The stand holds a 330 g robotic hand upright on a classroom desk, releases it without tools and brings power to it from behind. From the centre of the flat wrist (62 x 29 mm, rounded; y to the back), a block 38 x 22 mm with 4 mm corners reaches 12 mm down, with an M3 thread for a wing screw in its middle and, at x -12, y 4.5, a power socket 8 x 6.5 mm that reaches 3 mm lower; the 4 mm cord has a plug 5.8 x 4.5 mm and a rubber grip for a 7.6 mm hole, with a 10 mm flange inside and an 8.6 mm ring 3.5 to 5 mm from it. The fingertips are 198 mm above the wrist, the foot must stay within 120 mm square on a rubber band 4 mm wide and 2 mm thick, and 150 are needed a year.

The hand is tall and light, so the stand needs a wide foot and a narrow neck. I print it in PLA, standing on its foot, with supports in the hollow.

The foot is 99 x 92.5 mm and the top matches the wrist. The block drops into a pocket with 0.2 mm of room a side, which stops it turning, so one screw is enough. A 3 mm deck under the pocket takes the wing screw through a 3.4 mm hole, and a second opening passes the power socket.

Below the deck the well widens from 46 x 26 mm to 64 x 54 mm at the foot, so that fingers reach the screw and the plug. The cord enters at the back through a 7.6 mm hole, which also passes its plug. Recesses inside take the grip's flange and ring.

The groove for the rubber band is 1 mm deep, so half the band's thickness stands proud and the print never touches the desk.

The part in FreeCAD (millimetres):

```python
"""Stand. The origin lies on the desk, under the centre of the wrist, which is at z = 37; z points up and y to the back."""

import FreeCAD as App
import Part
from FreeCAD import Vector
from math import cos, dist, pi, sin

FIT = 0.2  # room between printed pieces
SEAM = 0.1  # room on each side of the grip band in its groove
WRIST_Z, FOOT_Z = 37, 1
STAND_ROWS = [(FOOT_Z, 49.2, -47.2, 44.7, 2.05, 3.6), (3.4, 49.5, -47.5, 45, 2.05, 3.6), (5.6, 48, -45.8, 43.4, 2.08, 3.6), (7.6, 45, -42, 40, 2.15, 3.6),
              (11, 40, -34.5, 33.5, 2.35, 3.6), (15, 35.5, -27, 26.5, 2.7, 3.6), (20, 32, -20.5, 21, 3.2, 3.6), (25, 30.4, -16.5, 17.5, 3.6, 3.6),
              (31, 30.1, -14.3, 15, 4, 3.6), (WRIST_Z, 31, -14.5, 14.5, 4, 3.6)]
BLOCK = (38, 22, 12)
BLOCK_Z, DECK = WRIST_Z - BLOCK[2], 3
WELL_MOUTH, WELL_TOP = (64, 54), (46, 26)  # room for the fingers at the wing screw
BAND_T, BAND_W = 2, 4  # the grip band under the foot
BAND_FRONT, BAND_BACK, BAND_CORNER = 46, 43, 27
WRIST_PLUG_AT = (-12, 4.5)
WRIST_SOCKET = (8, 6.5, 11)
CORD_HOLE = 7.6
CORD_Z = 7.5
GRIP_Y = 25
GRIP_FLANGE = (10, 1.5)
GRIP_RING = (8.6, 3.5, 5)
RING_POINTS = 28
UP = Vector(0, 0, 1)


def ring(n_front, n_back):
    """Points round a unit superellipse, from the middle of its back: 2 is an ellipse, 5 nearly square."""
    points = []
    for k in range(RING_POINTS):
        t = pi / 2 + 2 * pi * k / RING_POINTS
        n = n_back if sin(t) > 0 else n_front
        r = (abs(cos(t)) ** n + abs(sin(t)) ** n) ** (-1 / n)
        points.append((r * cos(t), r * sin(t)))
    return points


def blend(places, values, at):
    """A smooth curve through the values that never overshoots them."""
    at = min(max(at, places[0]), places[-1])
    rates = [(v - u) / (b - a) for a, b, u, v in zip(places, places[1:], values, values[1:])]
    slopes = [rates[0], *(2 * p * q / (p + q) if p * q > 0 else 0 for p, q in zip(rates, rates[1:])), rates[-1]]
    k = max(i for i in range(len(rates)) if places[i] <= at)
    h = places[k + 1] - places[k]
    t = (at - places[k]) / h
    return (1 - t) ** 2 * ((1 + 2 * t) * values[k] + t * h * slopes[k]) + t * t * ((3 - 2 * t) * values[k + 1] + (t - 1) * h * slopes[k + 1])


def outline(points):
    curve = Part.BSplineCurve()
    curve.interpolate(Points=points + points[:1], Parameters=[float(k) for k in range(len(points) + 1)])
    return Part.Wire([curve.toShape()])


def skin(rows, section, count):
    """A loft through sections at even steps along the rows."""
    run = [0]
    for a, b in zip(rows, rows[1:]):
        run.append(run[-1] + dist(a, b))
    even = [[blend(run, column, run[-1] * k / (count - 1)) for column in zip(*rows)] for k in range(count)]
    return Part.makeLoft([outline(section(*row)) for row in even], True, False, False, 8)


def upright(x, z, y0, y1, d):
    """A boss or a hole along y."""
    return Part.makeCylinder(d / 2, y1 - y0, Vector(x, y0, z), Vector(0, 1, 0))


def stand_section(z, half, front, back, n_front, n_back):
    return [Vector(half * c, s * (back if s > 0 else -front), z) for c, s in ring(n_front, n_back)]


def joined(arcs):
    """A closed wire of arcs with straight lines between them."""
    edges = []
    for a, b in zip(arcs, arcs[1:] + arcs[:1]):
        edges += [a, Part.makeLine(a.valueAt(a.LastParameter), b.valueAt(b.FirstParameter))]
    return Part.Wire(edges)


def rounded_rectangle(width, depth, radius, z, x=0, y=0):
    """A wire centred on (x, y, z)."""
    u, v = width / 2 - radius, depth / 2 - radius
    corners = [(u, v), (-u, v), (-u, -v), (u, -v)]
    return joined([Part.makeCircle(radius, Vector(x + cx, y + cy, z), UP, 90 * k, 90 * k + 90) for k, (cx, cy) in enumerate(corners)])


def prism(wire, height):
    return Part.Face(wire).extrude(Vector(0, 0, height))


def band_groove(room=0):
    """The grip band follows the foot: round in front, square behind."""
    solids = []
    for inset in (-room, BAND_W + room):
        r, back, corner = BAND_FRONT - inset, BAND_BACK - inset, BAND_CORNER - inset
        wire = joined([
            Part.makeCircle(r, Vector(0, 0, FOOT_Z), UP, 180, 360),
            Part.makeCircle(corner, Vector(r - corner, back - corner, FOOT_Z), UP, 0, 90),
            Part.makeCircle(corner, Vector(corner - r, back - corner, FOOT_Z), UP, 90, 180),
        ])
        solids.append(prism(wire, BAND_T - FOOT_Z))
    return solids[0].cut(solids[1])


def make_stand():
    stand = skin(STAND_ROWS, stand_section, 30)
    well = Part.makeLoft([rounded_rectangle(*WELL_MOUTH, 20, FOOT_Z), rounded_rectangle(*WELL_TOP, 10, BLOCK_Z - DECK)], True)
    stand = stand.cut(well)
    stand = stand.cut(prism(rounded_rectangle(BLOCK[0] + 2 * FIT, BLOCK[1] + 2 * FIT, 4 + FIT, BLOCK_Z), BLOCK[2]))
    # the rim of the block's pocket, without the long outer edge of the top
    rim = [e for e in stand.Edges if abs(e.CenterOfMass.z - WRIST_Z) < 0.01 and e.Length < BLOCK[0]]
    stand = stand.makeChamfer(0.6, rim)
    stand = stand.cut(Part.makeCylinder(1.7, DECK, Vector(0, 0, BLOCK_Z - DECK)))
    stand = stand.cut(prism(rounded_rectangle(WRIST_SOCKET[0] + 1, WRIST_SOCKET[1] + 1, 0.5, BLOCK_Z - DECK, *WRIST_PLUG_AT), DECK))
    stand = stand.cut(band_groove(SEAM))
    # the cord's way in
    stand = stand.cut(upright(0, CORD_Z, 15, 60, CORD_HOLE))
    stand = stand.cut(upright(0, CORD_Z, 15, GRIP_Y, GRIP_FLANGE[0] + 2 * FIT))
    stand = stand.cut(upright(0, CORD_Z, GRIP_Y + GRIP_RING[1] - FIT, GRIP_Y + GRIP_RING[2] + FIT, GRIP_RING[0] + FIT))
    return stand.removeSplitter()


result = make_stand()
Part.show(result)
```
